A gearmotor drives a flipper shaft whose axis never lines up exactly with its own. The part between the two must pass torque but no side force.

- Motor side: two opposite brass lugs, 2.96 mm wide, between diameters 7.8 and 10, standing 2 mm out from a flat face.
- Shaft side: one tongue across the end of a 4.97 mm stainless shaft, 2.46 mm thick and 2 mm long, at right angles to the line through the lugs.
- From the lugs' flat face to the shoulder behind the tongue: 2.5 mm.
- Room: 12 mm diameter.
- Offset of the axes: up to 0.2 mm, any way.
- Torque 0.18 N m, reversing about twice a second, at up to 100 rpm.
- Greased, dry housing. 
- Eight a year.

Two slides at right angles take up any offset, so this is the floating disc of an Oldham coupling. It rubs on brass and stainless steel at every turn; phosphor bronze suits that with a little grease.

The disc is 10 mm across and 2 mm thick, which leaves 0.25 mm of play on each face. A central slot, 2.5 × 6.8 mm, takes the tongue, and two 3 mm notches in the rim take the lugs. Each has 0.04 mm of side play, so little motion is lost at a reversal. Both slides allow about 0.4 mm each way, twice the offset.

The notches stop 2.4 mm from the centre and leave 1.15 mm of metal beside the slot. At 0.18 N m the lugs press with about 20 N each, and the tongue's flanks with some 27 MPa. The disc is turned and slotted on the end of the bar and then parted off. Both faces are alike, so it cannot go in wrong way up.

The part in build123d (millimetres):

```python
"""Coupling disc. Slides both ways, so that the gearbox takes torque alone: no offset of the bores, and no push on the flipper."""

from build123d import *

COUPLING_D = 10
DISC_W = 2
HUB_LUG_W = 3
TONGUE_W = 2.5
DISC_SLOT = 6.8
DISC_NOTCH_FROM = 2.4

with BuildPart() as disc:
    with BuildSketch():
        Circle(COUPLING_D / 2)
        RectangleRounded(TONGUE_W, DISC_SLOT, 1, mode=Mode.SUBTRACT)
        with PolarLocations(DISC_NOTCH_FROM + COUPLING_D / 2, 2):
            RectangleRounded(COUPLING_D, HUB_LUG_W, 1, mode=Mode.SUBTRACT)
    extrude(amount=DISC_W)

result = disc.part
```
